Each aiming axis of a water cannon is turned by a worm that must also hold the aim without power and accept a hand tool at its free end; 600 are needed a year. It meshes at 65 mm centres with a 39-tooth bronze wheel of 97.8 mm pitch diameter, cut for a right-hand single-start lead of 7.88 mm, in grease. From the mesh's middle, 15 mm bore thrust bearings start at 18 mm on both sides, 15 mm needle bearings span 27.5 to 39.5 mm, a 15 mm lip seal spans 40 to 47 mm on the motor side, and a 12 mm D-bore coupling, 10.5 mm over its flat, spans 48 to 59 mm; the free end must stop within 56 mm, and the peak loads are 20 N m and 5.9 kN of thrust.

Centres and wheel leave a 32.2 mm pitch diameter, hence a lead angle of 4.5°. With greased bronze at a friction of 0.12, the wheel cannot drive the worm.

The thread slides under load and needles run directly on the shaft, so I choose case-hardened 16MnCr5. The worm is turned and thread-cut soft, then hardened; bearing seats and seal track are ground and the flanks polished.

The thread is 32 mm long, about four turns. Shoulders of 24 mm pass thrust to the bearings. The weakest bending section is the 14.4 mm relief beside a shoulder: about 2,580 N × 15.5 mm = 40 N m, or 136 MPa.

The drive end has a flat for the coupling. The free end carries a 12 mm hexagon, 13 mm long, for an ordinary socket, and ends at 55 mm.

The model, in build123d:

```python
"""Worm."""

import math
from build123d import *

MODULE = 2.5
PRESSURE_ANGLE = 20
WORM_PITCH_D = 32.2
LEAD_ANGLE = math.degrees(math.asin(MODULE / WORM_PITCH_D))  # 4.5 degrees: the worm locks itself
LEAD = math.pi * MODULE / math.cos(math.radians(LEAD_ANGLE))
WORM_D, WORM_ROOT, WORM_HALF, WORM_GAP = WORM_PITCH_D + 2 * MODULE, WORM_PITCH_D - 2.5 * MODULE, 16, 1.75  # gap: at the root
JOURNAL_D, SHOULDER_D, SHOULDER_Z = 15, 24, 18
THRUST_H = 9
NEEDLE_L = 12
LIP_W = 7
THRUST_Z = SHOULDER_Z + THRUST_H
NEEDLE_Z = THRUST_Z + 0.5
LIP_Z = NEEDLE_Z + NEEDLE_L + 0.5
JOURNAL_END, HUB_Z = LIP_Z + 1, LIP_Z + LIP_W + 1
HUB_L = 11
STUB_D, STUB_FLAT, STUB_END = 12, 10.5, HUB_Z + HUB_L
OVERRIDE_AF, OVERRIDE_D, OVERRIDE_END = 12, 13.8, -55
WASHER_SEAT_D, WASHER_SEAT_Z = JOURNAL_D + 0.01, SHOULDER_Z + 4  # the thrust bearings' shaft washers are pressed on
WORM_HALF_OUT = [(WORM_D, WORM_HALF, 3), (SHOULDER_D, WORM_HALF, 0.5), (SHOULDER_D, SHOULDER_Z, 0.3), (WASHER_SEAT_D, SHOULDER_Z), (WASHER_SEAT_D, WASHER_SEAT_Z),
                 (JOURNAL_D, WASHER_SEAT_Z + 1)]
SEAL_LEAD = [(JOURNAL_D, HUB_Z - 2.5), (JOURNAL_D - 2, HUB_Z)]
WORM_OUT = [(OVERRIDE_D, OVERRIDE_END, 0.8), (OVERRIDE_D, -JOURNAL_END), (JOURNAL_D, 0.6 - JOURNAL_END), *((d, -z, *edge) for d, z, *edge in WORM_HALF_OUT[::-1]), *WORM_HALF_OUT,
            *SEAL_LEAD, (STUB_D - 0.02, HUB_Z), (STUB_D - 0.02, STUB_END, 0.5)]
WORM_RELIEFS = [(JOURNAL_D - 0.6, WASHER_SEAT_D, z, 1.1) for z in (-SHOULDER_Z - 1.1, SHOULDER_Z)] + [(STUB_D - 0.6, STUB_D, HUB_Z, 1.1)]


def outline(profile, end=0):
    """(radius, z) points with the chamfers cut; end is -1 where the end faces run inward, 1 outward."""
    points = [(p[0] / 2, p[1]) for p in profile]
    points = [(points[0][0] + end, points[0][1]), *points, (points[-1][0] + end, points[-1][1])]
    out = []
    for before, (r, z), after, p in zip(points, points[1:], points[2:], profile):
        if len(p) == 2:
            out.append((r, z))
            continue
        for toward in (before, after):
            run = math.dist(toward, (r, z))
            out.append((r + (toward[0] - r) * p[2] / run, z + (toward[1] - z) * p[2] / run))
    return out


def section(outside, inside=None, grooves=()):
    """Half section of a turned piece."""
    inside = inside or [(0, outside[0][1]), (0, outside[-1][1])]
    with BuildSketch(Plane.XZ) as half:
        Polygon(*outline(outside, -1), *outline(inside, 1)[::-1], align=None)
        for root, mouth, z, width in grooves:
            with Locations(((root + mouth) / 4, z + width / 2)):
                Rectangle(abs(root - mouth) / 2, width, mode=Mode.SUBTRACT)
    return half.sketch


with BuildPart() as worm:
    revolve(section(WORM_OUT, grooves=WORM_RELIEFS), Axis.Z)
    depth = (WORM_D - WORM_ROOT) / 2 + 0.3
    flare = WORM_GAP / 2 + depth * math.tan(math.radians(PRESSURE_ANGLE))
    with BuildSketch(Plane.XZ, mode=Mode.PRIVATE) as groove:
        Polygon((WORM_ROOT / 2, -WORM_GAP / 2), (WORM_ROOT / 2 + depth, -flare), (WORM_ROOT / 2 + depth, flare), (WORM_ROOT / 2, WORM_GAP / 2), align=None)
    one_turn = sweep(groove.sketch, Edge.make_helix(LEAD, LEAD, WORM_PITCH_D / 2), is_frenet=True, mode=Mode.PRIVATE)
    for k in range(-3, 3):  # one start, right hand
        add(Pos(0, 0, k * LEAD) * one_turn, mode=Mode.SUBTRACT)
    with BuildSketch(Plane.XY.offset(OVERRIDE_END)):  # for a socket, when the power is off
        Circle(JOURNAL_D)
        RegularPolygon(OVERRIDE_AF / 2, 6, major_radius=False, mode=Mode.SUBTRACT)
    extrude(amount=-JOURNAL_END - OVERRIDE_END - 1, mode=Mode.SUBTRACT)
    with Locations((0, STUB_FLAT - STUB_D / 2, HUB_Z)):
        Box(STUB_D, STUB_D, HUB_L, align=(Align.CENTER, Align.MIN, Align.MIN), mode=Mode.SUBTRACT)

result = worm.part
```
